Two motors and an aluminium housing at the rear of a router's base need a cover against dust and hands. Datum: the middle of the base's rear edge, on its top face. The base is 200 mm wide with R20 corners, and the cover should be flush with it. M3 screws come up through it at (±89.5, 10.5) and (±86.5, 64), reaching 8 mm. Inside, the housing is 193 wide and the motors rise to 73. At the front, housing arms pass out within x ±79.5, up to 19 high, and a plunge unit 68 wide stands in the middle and moves 6 mm each way. A tower, 150 x 72 with R20 corners and 2.5 mm walls, stands flush at the rear from height 80.5, with feet and leads going down inside it. Its two front feet are 14 wide and 10 deep with R4 corners, centred on (±55.5, 63.5). A flush hatch, 103.5 x 30.75 with R9.75 upper corners, closes the rear from the base up. Build rate: 20 a year.

Large, thin and full of openings, at 20 a year: PA12 powder printing, upright, then paint. The shell is 200 x 72 x 80 mm with 2.5 mm walls, which leaves 1 mm beside the housing and 4.5 above the motors. The top stops 0.5 under the tower.

The top opening is set 2.5 mm inside the tower's outline, so the tower's wall stands over its rim and hides it. Its R17.5 front corners clear the tower's front feet by 0.5 mm. Set 3 mm inside, they would clear them by only 0.02, and print tolerance and paint would make them bind. In front, a gap 86 wide runs the full height and gives the plunge unit 9 mm each side for its 6 of travel. A low opening, 162 x 20, lets the arms out.

The hatch gets 0.5 clearance at its sides and top. Behind it a ledge 1.5 thick reaches 2.25 into the opening, so the hatch has a stop and the gap is backed. Four 10 mm bosses, 14 high, take threaded inserts for the screws from below, so none shows outside.

The model, in CadQuery:

```python
"""Lower cover. The base's top face, from which the brief counts heights, is at z = 12."""

import cadquery as cq

WIDTH = 200
CORNER = 20
WALL = 2.5
BASE_TOP = 12
SKIRT_TOP, TOWER_W, TOWER_D = 92, 150, 72
HATCH_W, HATCH_H, HATCH_ROUND, HATCH_GAP = 104, 31, 10, 0.5
HORN_TOP = 31
DECK_HALF = 81
SKIRT_SCREWS = [(89.5, 10.5), (86.5, 64)]
NICHE_W = 86


def pairs(*points):
    """Each point and its mirror image in the centre plane."""
    return [(side * x, *rest) for x, *rest in points for side in (-1, 1)]


def rounded(width, depth, radius):
    return cq.Sketch().rect(width, depth).vertices().fillet(radius)


def plan(width, depth, z0, z1, inset=0.0):
    """The rounded outline that base, lower cover and tower share, with its rear face on y = 0."""
    outline = rounded(width - 2 * inset, depth - 2 * inset, CORNER - inset)
    return cq.Workplane("XY", origin=(0, depth / 2, z0)).placeSketch(outline).extrude(z1 - z0)


def hatch(grow, depth):
    outline = rounded(HATCH_W + 2 * grow, 2 * (HATCH_H + grow), HATCH_ROUND + grow)
    return cq.Workplane("XZ", origin=(0, depth, BASE_TOP)).placeSketch(outline).extrude(depth + 1)


cover = plan(WIDTH, TOWER_D, BASE_TOP, SKIRT_TOP).faces(">Z").edges().fillet(0.6)
cover = cover.cut(plan(WIDTH, TOWER_D, BASE_TOP, SKIRT_TOP - WALL, WALL))
cover = cover.cut(plan(TOWER_W, TOWER_D, SKIRT_TOP - WALL, SKIRT_TOP, WALL))  # in line with the tower's inner face, so that its front feet pass the corners

# ledge behind the hatch
ledge = cq.Workplane("XY", origin=(0, WALL, BASE_TOP)).box(HATCH_W + 6, 1.5, HATCH_H + 3, centered=(True, False, False))
cover = cover.union(ledge)
cover = cover.cut(hatch(HATCH_GAP / 2, WALL)).cut(hatch(-2, 2 * WALL))

screws = cq.Workplane("XY", origin=(0, 0, BASE_TOP)).pushPoints(pairs(*SKIRT_SCREWS))
cover = cover.union(screws.circle(10 / 2).extrude(14))
cover = cover.cut(screws.circle(4 / 2).extrude(9))

# Openings in the front for the plunge unit and the housing's arms
niche = cq.Workplane("XY", origin=(0, TOWER_D - 2 * WALL, BASE_TOP)).box(
    NICHE_W, 2 * WALL, SKIRT_TOP - BASE_TOP, centered=(True, False, False)
)
arms = (
    cq.Workplane("XZ", origin=(0, TOWER_D, BASE_TOP))
    .placeSketch(rounded(2 * DECK_HALF, 2 * (HORN_TOP + 1 - BASE_TOP), 1.5))
    .extrude(2 * WALL)
)
result = cover.cut(niche).cut(arms)
```
